In a toy robot, this pinion raises the body and is also one half of an overload clutch. Datum: z along its shaft, 0 at the mid-height of the clutch teeth, in mm.

- Shaft: 3 mm steel, knurled; the pinion must stay fast on it.
- It drives an acetal sector of a 70-tooth gear, module 0.8, 20 degrees, profile shift -0.3, at 32 centre distance, from z 3.8 to 9.8. Ratio 7 to 1.
- Clutch partner: an acetal gear whose face ring has 15 V teeth, outside 12, inside 7.2, 0.7 high at the outside. A spring presses it on with 29 N, and 35 N when it rides over.
- The clutch end passes through a 12.8 hole; a bearing face stands at z 10.4.
- Torque up to 0.186 N m greased, 0.26 N m dry; 67 rpm, short runs.
- 100,000 a year.

A ratio of 7 on 70 teeth makes this a 10-tooth pinion of module 0.8. So few teeth would be undercut and thin at the root, so the profile is shifted by +0.3, which eases both and matches the sector's -0.3 at 32 mm centres.

Both partners are acetal, and acetal on acetal wears and squeaks. The pinion is therefore PA6, which is also tough enough for the knocks of a clutch that clicks over.

At the 4 mm pitch radius, 0.186 N m is 46 N on a tooth, and 65 N dry. The teeth run from z 2.3 to 10.1, so the whole 6 mm of the sector bears, and 0.3 mm remains to the bearing face.

The clutch's V teeth stand on a 12 mm disc that closes one end of the gear teeth and stiffens them. It passes the 12.8 mm hole. The bore is 2.955 mm, a press fit on the knurl. Moulding forms both sets of teeth in one shot.

The model, in build123d:

```python
"""Hip pinion. Pressed on its shaft's knurl, the middle of its V teeth on z = 0."""

import math
from build123d import *

FINE = 0.6
SHAFT_TIGHT = 2.955
LEAD_IN = 0.4


def polar(centre, radius, angle):
    return centre[0] + radius * math.cos(math.radians(angle)), centre[1] + radius * math.sin(math.radians(angle))


SHIFT = 0.3
HIP_MODULE = 0.8
HIP_TEETH = 10
DOGS = 15
DOG_HIGH = 0.7
DOG_BORE = 7.2
DOG_D = 12
DISC_T = 2.3
HIP_PINION = 10.1


def PLAN(u, v, w):
    return Vector(u, v, w)


def taper(a, b, draft):
    return abs(b - a) * math.tan(math.radians(draft))


def rod(view, at, d, a, b, draft=FINE):
    """A round peg or hole, d across at a, that narrows by the draft toward b."""
    plane = Plane(view(*at, a), z_dir=view(0, 0, b - a))
    return Solid.make_cone(d / 2, d / 2 - taper(a, b, draft), abs(b - a), plane) if draft else Solid.make_cylinder(d / 2, abs(b - a), plane)


def lead_in(view, at, d, mouth, inward, size=LEAD_IN):
    """The chamfer at the mouth of a bore that runs toward inward."""
    return rod(view, at, d + 2 * size, mouth, mouth + math.copysign(size + 0.1, inward - mouth), 45)


def facets(points):
    """A faceted solid round its corner points."""
    return ConvexPolyhedron(points, align=Align.NONE, mode=Mode.PRIVATE).solid().clean()


def union(*shapes):
    return shapes[0].fuse(*shapes[1:])


def cut(*shapes):
    """Takes these out of the piece that is being built."""
    add([solid for shape in shapes for solid in shape.solids()], mode=Mode.SUBTRACT)


def join(*shapes):
    add([solid for shape in shapes for solid in shape.solids()])


def teeth(module, count, shift, first=0, last=None):
    """Involute teeth, 20 degrees, tooth 0 on +x: a whole gear, or a sector from one tooth to another."""
    pitch, alpha = module * count / 2, math.radians(20)
    base, root, tip = pitch * math.cos(alpha), pitch - (1.25 - shift) * module, pitch + (1 + shift) * module
    involute = lambda a: math.tan(a) - a
    thickness = math.pi / 2 + 2 * shift * math.tan(alpha) - 0.12  # in modules, less the backlash
    half = lambda r: thickness / count + involute(alpha) - involute(math.acos(min(base / r, 1)))
    at = lambda r, a: Vector(r * math.cos(a), r * math.sin(a))
    radii, step, edges = (root, (root + tip) / 2, tip), 2 * math.pi / count, []
    for k in range(first, count if last is None else last + 1):
        a = k * step
        edges += [Edge.make_three_point_arc(*(at(r, a - half(r)) for r in radii)), Edge.make_line(at(tip, a - half(tip)), at(tip, a + half(tip))),
                  Edge.make_three_point_arc(*(at(r, a + half(r)) for r in radii[::-1])), Edge.make_line(at(root, a + half(root)), at(root, a + step - half(root)))]
    if last is not None:
        edges += [Edge.make_line(edges[-1] @ 1, (0, 0, 0)), Edge.make_line((0, 0, 0), edges[0] @ 0)]
    return Face(Wire(edges))


def dog_ring(back):
    """One half of the clutch: a disc from z = back with V teeth about z = 0, whose flanks run toward the axis. A root lies on +x."""
    reach, pitch, up = DOG_D / 2 + 1, 360 / DOGS, -math.copysign(1, back)
    half = up * DOG_HIGH * reach / DOG_D
    vee = [(*polar((0, 0), reach, a), z) for a, z in ((-pitch / 2, half), (0, -half), (pitch / 2, half))]
    gap = facets([(0, 0, 0), (0, 0, up), *vee, *[(x, y, up) for x, y, _ in vee]])
    disc = rod(PLAN, (0, 0), DOG_D, back, up * DOG_HIGH, 0).cut(rod(PLAN, (0, 0), DOG_BORE, up, -up * DOG_HIGH, 10))
    return disc.cut(union(*[Rot(0, 0, pitch * k) * gap for k in range(DOGS)]))


with BuildPart() as pinion:
    extrude(teeth(HIP_MODULE, HIP_TEETH, SHIFT).moved(Pos(0, 0, DISC_T)), HIP_PINION - DISC_T, (0, 0, 1))
    join(Rot(0, 0, 180 / DOGS) * dog_ring(DISC_T))
    cut(rod(PLAN, (0, 0), SHAFT_TIGHT, 0, HIP_PINION, 0), lead_in(PLAN, (0, 0), SHAFT_TIGHT, DOG_HIGH, HIP_PINION, 0.3))

result = pinion.part
```
